The inner end of a drone's folding arm turns in a fork and passes on 60 N, as lift or as a sideways knock, that acts 242 mm out from the pivot; 2,400 are needed a year. Measured from the pivot axis, x outward, the fork is 13.9 mm high and 26 wide with its floor at x = -26, a bonded shim takes 0.5 on each face, the pin is 5.96, and a carbon tube with a 13 mm square bore starts at x = 19 and has an M3 screw hole underneath at x = 44. At mid-height a 5.97 mm spring latch with a 7° cone rests with its 4.25 mm tip at x = -18.5 and draws back 5.5, while 4 mm stop pins at 10 mm radius rise 3 mm into the underside, either one at 125° for a 110° clockwise swing or two at 180° and 235° for 55° anticlockwise, and the mirror image of each on the drone's other side.

Thickness comes first: 13.9 less two shims and 0.1 of play leaves 12.8 mm. That also fits the tube's bore with a 0.1 mm bond all round, so one flat piece of 7075, milled in outline, serves as both tongue and plug. The plug is 30 mm long.

A window, 16 x 7, lightens it. Even if the tube carried nothing there, 60 x 214.5 N mm on the two remaining webs gives about 81 MPa.

The notch has 7° flanks to match the latch. Its floor lies 2.4 mm beyond the latch's tip, so the cone can follow wear. The tail ends at 23 mm; its corners swing at 23.2 mm, 0.8 mm clear of the drawn-back latch, and its sloping sides push the latch back as the arm opens.

One symmetrical groove, 4.2 wide and 3.5 deep over 110°, works with each of these sets of stop pins, so all four arms use the same piece.

CAD program (FreeCAD, mm):

```python
"""Arm tongue."""

import FreeCAD as App
import Part
from FreeCAD import Vector
from math import cos, radians, sin, tan

ARM_ANGLE = 35                      # of the open arm, from the drone's crosswise axis
REAR_FOLD = 90 - ARM_ANGLE          # aft, until the arm lies along the drone's tail
FRONT_FOLD = 2 * REAR_FOLD          # aft, until the arm lies beside the body
ARM_W = 16
TUBE_WALL, BOND = 1.5, 0.1
ARM_T = ARM_W - 2 * (TUBE_WALL + BOND)      # thickness of the tongue, whose plug is bonded in the tube
JOINT_W = 26
LEAD_IN = 0.3
PIVOT_D = 6
STOP_R = 10
STOP_GROOVE = 4.2
STOP_DEPTH = 3.5
STOP_ANGLES = [180 - FRONT_FOLD / 2, 180, 180 + FRONT_FOLD / 2]         # a front arm has a pin in the first hole, a rear arm in the other two
TAIL_R, TAIL_CORNER_X = 23, -12     # between them the tail is a ramp, which pushes the latch back as the arm opens
LATCH_D, LATCH_PLAY, LATCH_TAPER, LATCH_NOSE = 6, 0.03, 7, 7            # the nose is a cone too slim to be pushed out
LATCH_TIP = -18.5
LATCH_TIP_R = (LATCH_D - LATCH_PLAY) / 2 - LATCH_NOSE * tan(radians(LATCH_TAPER))
TUBE_X = 19
TUBE_L = 180
TONGUE_PLUG, MOUNT_PLUG_L, PLUG_SCREW_IN, PLUG_WINDOW_W = 30, 25, 5, 7
TUBE_SCREWS = [(TUBE_X + TONGUE_PLUG - PLUG_SCREW_IN, 0), (TUBE_X + TUBE_L - MOUNT_PLUG_L + PLUG_SCREW_IN, 0)]
TONGUE_WINDOW = (TUBE_X + 13, 16)
TONGUE_EYES, TONGUE_EYE_D = [(3.5, 8.3), (3.5, -8.3)], 6                    # lighten it, under the shims
TONGUE_HALF = [(TAIL_CORNER_X, JOINT_W / 2, 8), (10, JOINT_W / 2, 5), (TUBE_X - 3, ARM_T / 2, 6), (TUBE_X + TONGUE_PLUG, ARM_T / 2, 1.5)]


def rounded(corners):
    """A polygon of (x, y, corner radius)."""
    points = [Vector(x, y, 0) for x, y, r in corners]
    arcs = []
    for i, (x, y, r) in enumerate(corners):
        p = points[i]
        back = (points[i - 1] - p).normalize()
        ahead = (points[(i + 1) % len(points)] - p).normalize()
        half_angle = back.getAngle(ahead) / 2
        reach = r / tan(half_angle)
        middle = p + (back + ahead).normalize() * (r / sin(half_angle) - r)
        arcs.append((p + back * reach, middle, p + ahead * reach))
    edges = []
    for i, arc in enumerate(arcs):
        edges.append(Part.LineSegment(arcs[i - 1][2], arc[0]).toShape())
        edges.append(Part.Arc(*arc).toShape())
    return Part.Face(Part.Wire(edges))


def both_flanks(half):
    return [*[(x, -y, r) for x, y, r in half], *reversed(half)]


def polar(r, angle):
    return Vector(r * cos(radians(angle)), r * sin(radians(angle)), 0)


def lead_in(d):
    """At the mouth of a hole that runs from z = 0 along +z."""
    return Part.makeCone(d / 2 + LEAD_IN, 0, d / 2 + LEAD_IN)


def stop_groove():
    first, middle, last = STOP_ANGLES
    r = STOP_GROOVE / 2
    inner, outer = STOP_R - r, STOP_R + r
    return Part.Face(Part.Wire([
        Part.Arc(polar(outer, first), polar(outer, middle), polar(outer, last)).toShape(),
        Part.Arc(polar(outer, last), polar(STOP_R, last) + polar(r, last + 90), polar(inner, last)).toShape(),
        Part.Arc(polar(inner, last), polar(inner, middle), polar(inner, first)).toShape(),
        Part.Arc(polar(inner, first), polar(STOP_R, first) + polar(r, first - 90), polar(outer, first)).toShape(),
    ]))


def latch_notch():
    """Its flanks lie on the latch's cone; it is carried on past the tail."""
    slope, mouth = tan(radians(LATCH_TAPER)), -TAIL_R - 6
    half = [(mouth, LATCH_TIP_R + (LATCH_TIP - mouth) * slope, 1.6), (LATCH_TIP + 2.4, LATCH_TIP_R - 2.4 * slope, 1.6)]
    return rounded(both_flanks(half))


def tongue_outline():
    return rounded(both_flanks([(-TAIL_R, 3.6, 2), *TONGUE_HALF]))


def plug_window(x, length):
    r = PLUG_WINDOW_W / 2
    x1, x2 = x - length / 2 + r, x + length / 2 - r
    return Part.Face(Part.Wire([
        Part.LineSegment(Vector(x1, -r, 0), Vector(x2, -r, 0)).toShape(),
        Part.Arc(Vector(x2, -r, 0), Vector(x2 + r, 0, 0), Vector(x2, r, 0)).toShape(),
        Part.LineSegment(Vector(x2, r, 0), Vector(x1, r, 0)).toShape(),
        Part.Arc(Vector(x1, r, 0), Vector(x1 - r, 0, 0), Vector(x1, -r, 0)).toShape(),
    ]))


part = tongue_outline().extrude(Vector(0, 0, ARM_T))
for opening in (latch_notch(), plug_window(*TONGUE_WINDOW)):
    part = part.cut(opening.extrude(Vector(0, 0, ARM_T)))
part = part.cut(stop_groove().extrude(Vector(0, 0, STOP_DEPTH)))
for places, d in (([(0, 0)], PIVOT_D), (TONGUE_EYES, TONGUE_EYE_D), (TUBE_SCREWS[:1], 3)):
    for x, y in places:
        part = part.cut(Part.makeCylinder(d / 2, ARM_T, Vector(x, y, 0)))
part = part.cut(lead_in(PIVOT_D))

result = part
Part.show(result)
```
